One shaft carries everything that spins in a small wrist motor, at up to 7,500 rpm, and drives the gear in front of it. Counting rearward from the gear's input face, which is Ø27 mm with six M3 threads on Ø20.5 mm: a magnet ring of 26 mm bore lies from 2.5 to 20.5 mm, a 6 × 15 × 5 mm ball bearing from 25 to 30 mm, a brake hub from 32.5 to 41.5 mm and an encoder hub from 57 to 61.5 mm, both with a flatted 6 mm bore. The brake holds 0.5 N m, the largest torque on the rear part. The space is closed and dry, and 500 shafts are made a year.

Magnets, bearing and encoder must share one axis, so the shaft is turned in one piece from C45 bar and blackened. Steel suits the thin rear end: taken as a 5.5 mm circle because of its flat, it sees 16 × 500 / (π × 5.5³) = 15 MPa from the brake.

A recess of Ø27 mm and 3 mm deep centres the shaft on the gear's input. Behind it a collar of Ø32 mm stops the magnet ring, which is glued on a body of Ø25.97 mm.

The six M3 screws run lengthwise through this body, because their circle of Ø20.5 mm lies within its diameter. Their heads sit on its rear face, 0.5 mm behind the magnet ring. Under the bearing the shaft is Ø6.006 mm, so the inner ring is tight, and further back a flat 0.5 mm deep drives both hubs. If the tight size ran on to the shaft's end, it would be 0.006 mm over the hubs' nominal bore, so they might jam, and the bearing would have to be forced along 31.5 mm of tight shaft. The shaft is therefore turned down to Ø5.99 mm from 30.5 mm behind the gear's input face to its rear end, and a taper 0.3 mm long leads the bearing onto its seat.

The model, in CadQuery:

```python
"""Rotor shaft. The gear's input face lies at z = 29.5, and z counts toward the gear."""

import cadquery as cq

GEAR_IN_D = 27
GEAR_IN_PCD = 20.5
M3_CLEAR = 3.4
PILOT = 3
SHAFT_FLAT = 0.5
CAN_FLOOR = 4.5
CAN_END = -2
STACK = 14
STACK_Z = 11
ROTOR_BORE = 26
SPINDLE_D = 6
SPINDLE_TIGHT = 0.006  # under the bearing
SPINDLE_PLAY = 0.01  # behind it, so that the bearing and both hubs slip on
SPINDLE_SEAT = 5.5  # length of the bearing's seat, with a taper of 0.3 that leads onto it
SPINDLE_END = -32
J6_INPUT = 29.5
ROTOR_TOP = STACK_Z + STACK + 2
SPINDLE_BODY = J6_INPUT - 21
CHAMFER = 0.3

slip_r = (SPINDLE_D - SPINDLE_PLAY) / 2
seat_r = (SPINDLE_D + SPINDLE_TIGHT) / 2
shoulder_r = SPINDLE_D / 2 + 1.2
rotor_r = (ROTOR_BORE - 0.03) / 2
pilot_r = GEAR_IN_D / 2
rim_r = pilot_r + 2.5
rim_top = J6_INPUT + PILOT

# (radius, z), with the outer corners chamfered
SPINDLE = [
    (0, SPINDLE_END),
    (slip_r - CHAMFER, SPINDLE_END),
    (slip_r, SPINDLE_END + CHAMFER),
    (slip_r, CAN_FLOOR - SPINDLE_SEAT),
    (seat_r, CAN_FLOOR - SPINDLE_SEAT + 0.3),
    (seat_r, CAN_FLOOR),
    (shoulder_r - CHAMFER, CAN_FLOOR),
    (shoulder_r, CAN_FLOOR + CHAMFER),
    (shoulder_r, SPINDLE_BODY),
    (rotor_r - CHAMFER, SPINDLE_BODY),
    (rotor_r, SPINDLE_BODY + CHAMFER),
    (rotor_r, ROTOR_TOP),
    (rim_r - CHAMFER, ROTOR_TOP),
    (rim_r, ROTOR_TOP + CHAMFER),
    (rim_r, rim_top - CHAMFER),
    (rim_r - CHAMFER, rim_top),
    (pilot_r + CHAMFER, rim_top),
    (pilot_r, rim_top - CHAMFER),
    (pilot_r, J6_INPUT),
    (0, J6_INPUT),
]

shaft = cq.Workplane("XZ").polyline(SPINDLE).close().revolve(360, (0, 0), (0, 1))

# screws into the gear's input
shaft = (
    shaft.copyWorkplane(cq.Workplane("XY", origin=(0, 0, J6_INPUT)))
    .polarArray(GEAR_IN_PCD / 2, 0, 360, 6)
    .hole(M3_CLEAR, J6_INPUT - SPINDLE_BODY)
)

# flat for the brake's hub and the encoder's disc
flat = (
    cq.Workplane("XY", origin=(SPINDLE_D / 2 - SHAFT_FLAT, 0, SPINDLE_END))
    .box(2, SPINDLE_D, CAN_END - SPINDLE_END, centered=(False, True, False))
)

result = shaft.cut(flat)
```
